- Roof of a small quadcopter's body, and the seat for its battery.
- Datum: aircraft centre; x aft, y right, mm.
- Stands on M2 threads at (-34.6, ±12.5), (17.9, ±8.3) and (58.4, ±10.25), screwed from above. The camera's cheeks, which hold the front pair, rise past the plate ahead of x -38.9, from 11.2 to 15 either side of the centre line.
- The battery, up to 80 g, lies on a 1.5 mm rubber pad glued on top. The pad has 4.6 mm holes round the heads of the middle screws, which stand 1.2 high. Its strap runs across underneath between x -10.8 and 8.
- The battery lead rises near x -25 with its plug already soldered on; the plug's section is 10.2 x 5.2.
- Side panels lean in to 12.6 from the centre line, with cut-outs from x 10.2 to 25.3 at their top edge. Aft of x 38, trims stand at 14.5.
- A tail mount rises at the rear edge, from x 61.55; its middle comes forward to x 57.9, 12.2 wide there and 16.2 at x 61.55.
- Load: 4.5 N from the battery in a full-thrust pull-up.
- 3,000 a year, flown outdoors in the dry.

The battery's 4.5 N falls mostly between the front screws and the middle ones, 52.5 mm apart. As a central load that is 59 N mm. The weakest section, across the side windows, keeps about 13 mm of width: at 2 mm thick that is 8.8 mm³ and under 7 MPa. So 2 mm phenolic laminate is enough, routed in one outline, and there is strength to spare for windows that take out weight.

The edge is drawn in to 12.3 mm from the centre line where the panels lean over it and the strap goes round. Between x 10 and 25 a tab widens to 14.6 mm and sits in each panel's cut-out, which keeps the panels from sliding fore and aft.

The lead opening is 5.8 x 11.2 mm and passes the plug with 0.3 mm or more a side. A notch in the rear edge goes round the tail mount.

CAD program (CadQuery, mm):

```python
"""Top plate."""

import cadquery as cq

M2_CLEAR = 2.2
TOP_T = 2
CORNER_R = 1
FRONT_CORNER_R = 0.5
WINDOW_R = 0.85
CHEEK_TOP_SCREW = (-34.6, 12.5)
MID_POST = (17.9, 8.3)
REAR_POST = (58.4, 10.25)
WAIST = 12.3
TOP_FRONT, TOP_REAR = -38.8, 61.4
TOP_TAB = [(10, WAIST), (12, 14.6), (23.5, 14.6), (25.5, WAIST), (37.5, WAIST), (40, 14.3)]
TOP_NOTCH = [(TOP_REAR, 8.3), (57.7, 6.3)]
TOP_OUTLINE = [(-39.7, 6), (-37.2, 9.7), (TOP_FRONT, 11.3), (TOP_FRONT, 15), (-22.7, 15), (-20.2, WAIST), *TOP_TAB, (59.5, 14.3), (TOP_REAR, 12.3), *TOP_NOTCH]
LEAD_X, LEAD_OPENING = -25, (5.8, 11.2)  # passes the XT30 plug
FRONT_SLOT = [(-17, 3.2), (-2.8, 3.2), (-6, 8.4), (-20, 8.4)]
SIDE_WINDOW = [(1.7, 3), (4.5, 3), (7.8, 8.7), (-1.8, 8.7)]
REAR_SLOT = [(31.5, 3.2), (47.5, 3.2), (50, 4.9), (46, 7.7), (28.3, 7.7)]
ARROW_WINDOW = [(19.2, 4.8), (25.2, 1.2)]


def flipped(corners):
    return [(x, -y) for x, y in corners]


def both_sides(half):
    """A whole outline from its right half."""
    return [*half, *flipped(half)[::-1]]


def pairs(*points):
    return [(x, side * y) for x, y in points for side in (1, -1)]


def at_front(edge):
    return abs(edge.Center().x - TOP_FRONT) < 0.01


plate = cq.Workplane("XY").polyline(both_sides(TOP_OUTLINE)).close().extrude(TOP_T)
plate = plate.edges("|Z").filter(lambda e: not at_front(e)).fillet(CORNER_R)
plate = plate.edges("|Z").filter(at_front).fillet(FRONT_CORNER_R)

slots = [FRONT_SLOT, SIDE_WINDOW, REAR_SLOT]
for window in [*slots, *map(flipped, slots), both_sides(ARROW_WINDOW)]:
    plate = plate.cut(
        cq.Workplane("XY").polyline(window).close().extrude(TOP_T).edges("|Z").fillet(WINDOW_R)
    )

plate = plate.cut(
    cq.Workplane("XY").center(LEAD_X, 0).rect(*LEAD_OPENING).extrude(TOP_T).edges("|Z").fillet(CORNER_R)
)

result = (
    plate.faces(">Z")
    .workplane(origin=(0, 0, 0))
    .pushPoints(pairs(CHEEK_TOP_SCREW, MID_POST, REAR_POST))
    .hole(M2_CLEAR)
)
```
